Needed: 10,000 a year of the nut that clamps a flared tube onto a chemical fitting. Distances are from the end face of the fitting's 1-7/16-12 UN male thread, with the nut tight.

- The nut pushes on a loose ring, 30 mm across and 9 mm long, whose back is 17.13 mm outward. The back has a hollow cone, 60° from the axis, narrowing inward from 28.4 mm. Three nibs at mid-length reach 30.6 mm across. The ring must stay in the unscrewed nut and turn in it.
- The tube is 25.4 mm across, its flare 28.8 mm.
- 20.45 mm inward, the nut must work two opposite sprung pips, pressing them from 20 to 19.6 mm off the axis, with a click every 20°. Their carrier is 38.8 mm across.
- After that, 0.8 mm of further travel, then a stop.
- 710 N along the axis; turned by gloved hand, about 3 N·m.
- At most 52 mm across, reaching 33 mm outward.
- Acid fumes, 120 °C.

PFA bears the fumes, and injection moulding on an unscrewing core gives thread, teeth and ribs in one shot. The bores step down from the thread to the tube hole, so the core can leave.

The 25.8 mm tube hole clears the tube by 0.2 mm a side. A shoulder with a conical lip fits the ring's back and centres it. The shoulder is 3.7 mm thick: 710 N over 2π × 15.1 × 3.7 mm is 2 MPa in shear. The ring's nibs run in a track only 0.25 mm deep, which strips off the core.

Eighteen teeth give a click each 20°, and as the number is even, both pips click together. Their inside diameter of 39.2 mm sets the squeeze. A step behind 18.25 mm of thread lands on the fitting's end face after the last 0.8 mm.

Six ribs, 12 mm wide and 46.8 mm across, give a gloved hand its hold. The far end is smooth and slimmer, which saves resin.

The model, in CadQuery:

```python
"""Tube nut.

Z = 0 is the face that carries the teeth, 17.45 mm inward of the fitting's end face with the nut tight; +Z points outward.
FLANGE_FACE, THREAD_END, NOSE_TIP, TEETH_AT, NUT_FACE and GRIP_FACE count outward from a point inside the fitting,
47 mm inward of that end face, which is THREAD_END. The nose, on which the tube's flare seals, reaches 8.5 mm outward of that end face.
"""

from math import radians, sin, tan
import cadquery as cq
from cadquery.selectors import NearestToPointSelector

DRAFT = 0.6
SLOPE = tan(radians(DRAFT))
PLAY = 0.2
ROOT_R = 0.3  # in loaded inside corners
TUBE_R = 25.4 / 2
FLARE_WALL = 1.5  # flaring thins the tube's 1.6 wall
SEAL_ANGLE = 60  # of all sealing cones, from the axis: so blunt that the nose is loaded along its wall
CONE_SLOPE = tan(radians(SEAL_ANGLE))
NIP = 0.6  # a nut's travel from the seal's first touch to made up: nose and nut spring so far at 700 N
THREAD_R = 36.51 / 2
LEAD_IN = 0.5
FLANGE_FACE = 24.5
THREAD_END = 47
NOSE_TIP = 55.5
TIP_R = 11.6
GAUGE_R, GAUGE_T = 38.8 / 2, 1.8
PIP_H = 0.5
TEETH_BORE_R = GAUGE_R + PLAY  # the teeth pass over the pips' carrier and press the pips inward
TOOTH_DRAFT = 2
CLICK = 0.25  # how far the teeth reach past the pips' tops when a nut is made up
TAKE_UP = 0.8  # the tube nut's travel from there to its stop, for retightening
NUT_L, NUT_R, NUT_EDGE = 40.8, 20.6, 1.5
BAND_L, BAND_R = 18.5, 22.4
BAND_RIBS, BAND_RIB_R, BAND_RIB_W = 6, 23.4, 12
BOSS_L, BOSS_R = 2.5, 19.2
STOP_R = 15.8  # bore of the step that lands on the end of the body's thread
NUT_TEETH, NUT_TOOTH_H, NUT_TOOTH_W, NUT_TOOTH_R = 18, 3, 2.2, 21.9
HOLE_R, RECESS_R = TUBE_R + PLAY, 16  # tube hole, and the recess round it that cores out the boss
SEAT_R = 30.2 / 2  # centres the grip ring
TRACK_R, TRACK_W, TRACK_FLANK = 30.7 / 2, 1.4, 0.5  # the groove in which the grip ring's nibs run
GRIP_L = 9
GRIP_CONE_R = 14.2
TEETH_AT = FLANGE_FACE + GAUGE_T + PIP_H - CLICK  # the tips of the teeth, with the nut tight
NUT_FACE = TEETH_AT + NUT_TOOTH_H
NUT_THREAD_L = THREAD_END + TAKE_UP - NUT_FACE
GRIP_FACE = NOSE_TIP - (GRIP_CONE_R - TIP_R) / CONE_SLOPE + FLARE_WALL / sin(radians(SEAL_ANGLE)) - NIP


def corner(x, y):
    return NearestToPointSelector((x, y, 0))


def ribs(count, radius, width, length, edge):
    """Drafted grip ribs round a nut, with their far ends rounded."""
    section = (
        cq.Sketch()
        .polygon([(THREAD_R + 1, 0), (radius, 0), (radius - length * SLOPE, length),
                  (THREAD_R + 1, length), (THREAD_R + 1, 0)])
        .vertices(corner(radius, length))
        .fillet(edge)
        .reset()
    )
    ring = cq.Workplane("XZ").placeSketch(section).revolve(360, (0, 0, 0), (0, 1, 0))
    blocks = (
        cq.Workplane("XY")
        .polarArray(radius, 0, 360, count)
        .rect(2 * (radius - THREAD_R), width)
        .extrude(length, taper=DRAFT)
    )
    return ring.intersect(blocks)


def teeth(count, radius, width, height):
    """The teeth under the nut's face, which work the fitting's sprung pips."""
    root_r = TEETH_BORE_R - height * tan(radians(TOOTH_DRAFT))
    return (
        cq.Workplane("YX")
        .polarArray((root_r + radius) / 2, 90, 360, count)
        .rect(radius - root_r, width)
        .extrude(height, taper=TOOTH_DRAFT)
    )


shoulder = GRIP_FACE + GRIP_L - NUT_FACE
track, boss = shoulder - GRIP_L / 2, NUT_L - BOSS_L
lip_r = HOLE_R + PLAY / 2

# Outside: band, smooth end, boss. Inside: tube hole, the grip ring's shoulder, seat and track, stop, 1-7/16-12 thread
section = (
    cq.Sketch()
    .polygon([
        (THREAD_R + LEAD_IN, 0), (BAND_R, 0), (BAND_R - BAND_L * SLOPE, BAND_L - PLAY),
        (BAND_R - 1, BAND_L), (NUT_R, BAND_L),
        (NUT_R - (boss - BAND_L) * SLOPE, boss - BOSS_L), (BOSS_R, boss), (BOSS_R - PLAY, NUT_L),
        (RECESS_R + LEAD_IN, NUT_L), (RECESS_R, boss), (HOLE_R, boss),
        (lip_r, shoulder - (GRIP_CONE_R - lip_r) / CONE_SLOPE), (GRIP_CONE_R, shoulder),
        (SEAT_R, shoulder), (SEAT_R + (shoulder - track) * SLOPE, track + TRACK_W / 2 + TRACK_FLANK),
        (TRACK_R, track + TRACK_W / 2), (TRACK_R, track - TRACK_W / 2),
        (SEAT_R, track - TRACK_W / 2 - TRACK_FLANK),
        (STOP_R, NUT_THREAD_L), (THREAD_R, NUT_THREAD_L), (THREAD_R, LEAD_IN),
        (THREAD_R + LEAD_IN, 0),
    ])
    .vertices(corner(BOSS_R, NUT_L) + corner(NUT_R, boss - BOSS_L))
    .fillet(NUT_EDGE)
    .reset()
    .vertices(corner(SEAT_R, shoulder) + corner(NUT_R, BAND_L) + corner(RECESS_R, boss))
    .fillet(ROOT_R)
    .reset()
)
nut = (
    cq.Workplane("XZ")
    .placeSketch(section)
    .revolve(360, (0, 0, 0), (0, 1, 0))
    .union(ribs(BAND_RIBS, BAND_RIB_R, BAND_RIB_W, BAND_L, NUT_EDGE))
    .union(teeth(NUT_TEETH, NUT_TOOTH_R, NUT_TOOTH_W, NUT_TOOTH_H))
)

result = nut
```
